Two side members carry the load along a robot thumb's first segment, under a plastic cover. This note is for the one on the +x side; we need 150 a year.

The thumb's base axis is the datum: x along it, y to the thumb's back, z toward the tip. There a 5 mm shaft with flats 3.5 mm apart has its shoulder at x = 6.25 and its end at 7.6. An M2.5 pan-head screw clamps you on it.

The next joint's axis is at z = 52. Its housing, whose side is at x = 5.5, starts at z = 41.5. It has M1.6 threads at y = 7.5, z = 47.1, 49.9 and 54.1, and a keyway 1.2 wide and 0.8 deep at y = 9.6. Round the joint's axis a bearing flange 10.2 mm across stands out to x = 6.1. Below the housing hangs a 12 mm motor, its axis at y = 7.5, from z = 39.4 down to 15.5; it reaches x = 6. The bent thumb tip needs the room in front of y = 5 from z = 41.5 up.

A spacer with an M2.5 thread ends at x = 6.25, at y = 12.5, z = 8.5. A push of 17.5 N at z = 92, toward +y, is shared equally between the two members.

The link takes half of 17.5 N × 92 mm, or 0.8 N m, at the base shaft. Plastic would creep there, so it is 7075, milled from both sides.

The main plate is 1.5 mm thick, from x = 6.25 to 7.75. It ends 0.15 mm outside the shaft, so the screw clamps it firmly. The hole with its two flats is broached.

Near the next joint it steps in to a 1.3 mm head on the housing's side. A tongue 1.15 wide and 0.7 high sits in the keyway and takes the torque; a countersunk screw holds the head on, and two more pass through it from the cover.

The bent tip leaves little depth there. Just below the housing the section is at least 3.5 mm deep and 2.25 thick where plate and head overlap. With 8.75 N on a 50.5 mm lever that is 96 MPa, before what the corners add.

Lower down the plate widens, and a heel reaches back to the spacer with a 2.7 mm hole.

The part in FreeCAD (millimetres):

```python
"""Right thumb link."""

import FreeCAD as App
import Part
from FreeCAD import Vector

THUMB_LINK = 52
WORM_OFFSET = 7.5  # y of the three screw holes in the head
CASE_HALF = 5.5
SIDE_HOLES = (-2.1, 2.1)  # for the cover's two M1.6 screws: z from the next joint's axis
LINK_SCREW_Z = -4.9  # for the countersunk screw, from the same axis
KEYWAY = (9.6, 1.2, 0.8)  # in the next joint's housing: distance from that joint's axis, width, depth
TONGUE = (1.15, 0.7, -9.5, 2.5)  # sits in the keyway and takes the torque: width, height, lower and upper end from the next joint's axis
SHAFT_D = 5
SHAFT_FLATS = 3.5
SHAFT_SHOULDER = 6.25
LEVER_T = 1.5
LEVER_R = 3.8
SMALL_CLEAR = 1.8
PIVOT_CLEAR = 2.7
LINK_PLATE = (8.8, 8)  # back y, and upper end under the next joint
LINK_HEAD = (5.3, 12.2, 4.6, 1.3)  # lies on the side of the next joint's housing: front y, lower and upper end from that joint's axis, thickness
LINK_SEAT = CASE_HALF + LINK_HEAD[3]
LINK_R = 2.8
LINK_SINK = 3.2
LINK_BREAST = ((1, -14), (-LEVER_R, -30))  # front edge, from the next joint
THUMB_HEEL = ((2, -LEVER_R), (14.7, 6.9), (14.7, 9.7), (LINK_PLATE[0], 15.7))
TIP_ROOM = (8.95, 10.5)  # in a cover's mouth, for the bent tip: half width, and depth under the joint
THUMB_STAY = (12.5, 8.5)  # second screw of the thumb cover: y, z


def rod(d, start, end):
    way = Vector(*end) - Vector(*start)
    return Part.makeCylinder(d / 2, way.Length, Vector(*start), way)


def funnel(d, mouth, way, size):
    """The chamfer at the mouth of a hole that runs along way."""
    return Part.makeCone(d / 2 + size, d / 2, size, Vector(*mouth), Vector(*way))


def outline(points, x, thickness, radius, sharp=()):
    """A plate from x on, through points (y, z), its corners rounded but for those listed in sharp."""
    corners = [Vector(x, y, z) for y, z in points]
    plate = Part.Face(Part.makePolygon(corners + corners[:1])).extrude(Vector(thickness, 0, 0))
    middles = [c + Vector(thickness / 2, 0, 0) for k, c in enumerate(corners) if k not in sharp]
    edges = [e for e in plate.Edges if any((e.CenterOfMass - m).Length < 1e-6 for m in middles)]
    return plate.makeFillet(radius, edges)


def keyed_hole(d=SHAFT_D, flats=SHAFT_FLATS):
    """A hole with two flats; as it stands, the broached one that takes an output shaft's end."""
    hole = Part.makeCylinder(d / 2, LEVER_T, Vector(SHAFT_SHOULDER, 0, 0), Vector(1, 0, 0))
    return hole.common(Part.makeBox(LEVER_T, flats, 2 * d, Vector(SHAFT_SHOULDER, -flats / 2, -d)))


def link_plate(length, heel):
    """A link's plate from the side; it keeps behind the bent tip."""
    (back, end), front = LINK_PLATE, LINK_HEAD[0]
    top = [(back, length - end), (front, length - end), (front, length - TIP_ROOM[1])]
    points = [*top, *((y, length + z) for y, z in LINK_BREAST), (-LEVER_R, -LEVER_R), *heel]
    return outline(points, SHAFT_SHOULDER, LEVER_T, LINK_R, sharp=(0, 1))


def link_head(length):
    """Its head, which is set in to the housing's side."""
    (front, low, top, thickness), back = LINK_HEAD, KEYWAY[0] + TONGUE[0] / 2
    points = [(y, length + z) for y, z in ((back, top), (front, top), (front, -low), (LINK_PLATE[0], -low), (back, TONGUE[2]))]
    return outline(points, CASE_HALF, thickness, 2, sharp=(2, 3, 4))


def link_tongue(length):
    wide, height, low, top = TONGUE
    return Part.makeBox(height, wide, top - low, Vector(CASE_HALF - height, KEYWAY[0] - wide / 2, length + low))


def side_link(length, heel, holes=()):
    """The link on the +X side: keyed on the base shaft, and keyed and screwed to the next joint's housing."""
    link = link_plate(length, heel).cut(keyed_hole())
    link = link.fuse(link_head(length)).removeSplitter()
    link = link.fuse(link_tongue(length)).removeSplitter()
    for z in (LINK_SCREW_Z, *SIDE_HOLES):
        link = link.cut(rod(SMALL_CLEAR, (0, WORM_OFFSET, length + z), (20, WORM_OFFSET, length + z)))
    link = link.cut(funnel(SMALL_CLEAR, (LINK_SEAT, WORM_OFFSET, length + LINK_SCREW_Z), (-1, 0, 0), (LINK_SINK - SMALL_CLEAR) / 2))
    for y, z in holes:
        link = link.cut(rod(PIVOT_CLEAR, (0, y, z), (20, y, z)))
    return link


result = side_link(THUMB_LINK, THUMB_HEEL, [THUMB_STAY])
Part.show(result)
```
